An exoskeleton's hip arms move in and out to suit the wearer, each on a bar that runs in a channel 50 mm wide and 12.2 mm deep across his back. Measured from the body's middle, the channel ends at 130 mm, two M6 clamp screws stand in its floor at 92 and 120 mm, and the bar's outer end must travel from 166 to 236 mm, with the screws as its end stops and an identical bar coming from the other side. The outer end stands 3 mm deep in a mortise 12.15 mm wide with 50 mm of straight flank and a 0.3 mm chamfer round its mouth, held by three M6 at 17 mm pitch and by retaining compound that fills the play, and takes 145 N m of twist about the bar's length; 100 a year, adjusted by hand indoors.

The twist sets the section. I fill the channel: 49.8 x 12 mm, with 0.2 mm of play each way so that it slides by hand. In the mortise the flanks carry 145 N m at a peak of about 130 MPa, which 7075-T6 takes easily. The three screws alone would slip near 46 N m.

Length is bounded by the other bar. At the narrowest setting the end is 166 mm from the middle, so 164 mm leaves 2 mm on my side. One slot, 6.6 mm wide and 104 mm long, passes both clamp screws. They stand 28 mm apart, which leaves 70 mm of travel, and the slot's ends are the stops. Even if each strip beside the slot takes half the twist alone, the shear stays below 100 MPa.

The M6 threads in the end are 15 mm deep, and 25 mm of solid metal remains between their drill points and the slot. The bar is milled from plate, its end threads are cut in a jig, and hard anodising stands up to the sliding.

The part in FreeCAD (millimetres):

```python
"""Waist slide. X runs inward from the side arm."""

import math
import FreeCAD as App
import Part
from FreeCAD import Vector

WAIST, WAIST_RANGE = 340, (270, 410)
SLIDE_PLAY = 0.2
PITCH = {2.5: 0.45, 3: 0.5, 4: 0.7, 5: 0.8, 6: 1.0, 8: 1.25}
CLEAR = {2.5: 2.9, 3: 3.4, 4: 4.5, 5: 5.5, 6: 6.6, 8: 8.4}
WAIST_CLAMPS = (92, 120)
WAIST_SLIDE = (164, 50, 12)
SIDE_ARM_SEAT = 3
SLIDE_SCREWS = (-17, 0, 17)
DUCT_Z = -26
DUCT_LID_T = 2
LEG_Y = WAIST / 2 - DUCT_Z + DUCT_LID_T


def holes(shape, points, d, x0, x1):
    for y, z in points:
        shape = shape.cut(Part.makeCylinder(d / 2, abs(x1 - x0), Vector(min(x0, x1), y, z), Vector(1, 0, 0)))
    return shape


def blind_threads(shape, points, d, mouth, end):
    """Tapped from mouth to end, and drilled three pitches deeper."""
    shape = holes(shape, points, d, mouth, end)
    return holes(shape, points, d - PITCH[d], mouth, end + math.copysign(3 * PITCH[d], end - mouth))


def slot(x0, x1, width, pin=None):
    """A slot along X; with a pin, its ends stop that pin at x0 and x1."""
    r = width / 2
    middle = (x0 + x1) / 2
    half = (abs(x1 - x0) + (pin + 0.02 if pin else width)) / 2
    left, right = middle - half + r, middle + half - r
    edges = [
        Part.LineSegment(Vector(left, -r, 0), Vector(right, -r, 0)).toShape(),
        Part.Arc(Vector(right, -r, 0), Vector(right + r, 0, 0), Vector(right, r, 0)).toShape(),
        Part.LineSegment(Vector(right, r, 0), Vector(left, r, 0)).toShape(),
        Part.Arc(Vector(left, r, 0), Vector(left - r, 0, 0), Vector(left, -r, 0)).toShape(),
    ]
    return Part.Face(Part.Wire(edges))


SLIDE_THREAD = 15

(length, width, thick), end = WAIST_SLIDE, LEG_Y + SIDE_ARM_SEAT
least, most = [(w - WAIST) / 2 for w in WAIST_RANGE]
width -= SLIDE_PLAY
part = Part.makeBox(length, width, thick, Vector(0, -width / 2, 0))
face = slot(end + least - WAIST_CLAMPS[1], end + most - WAIST_CLAMPS[0], CLEAR[6], 6)
part = part.cut(face.extrude(Vector(0, 0, thick)))
part = blind_threads(part, [(y, thick / 2) for y in SLIDE_SCREWS], 6, 0, SLIDE_THREAD)

result = part
Part.show(result)
```
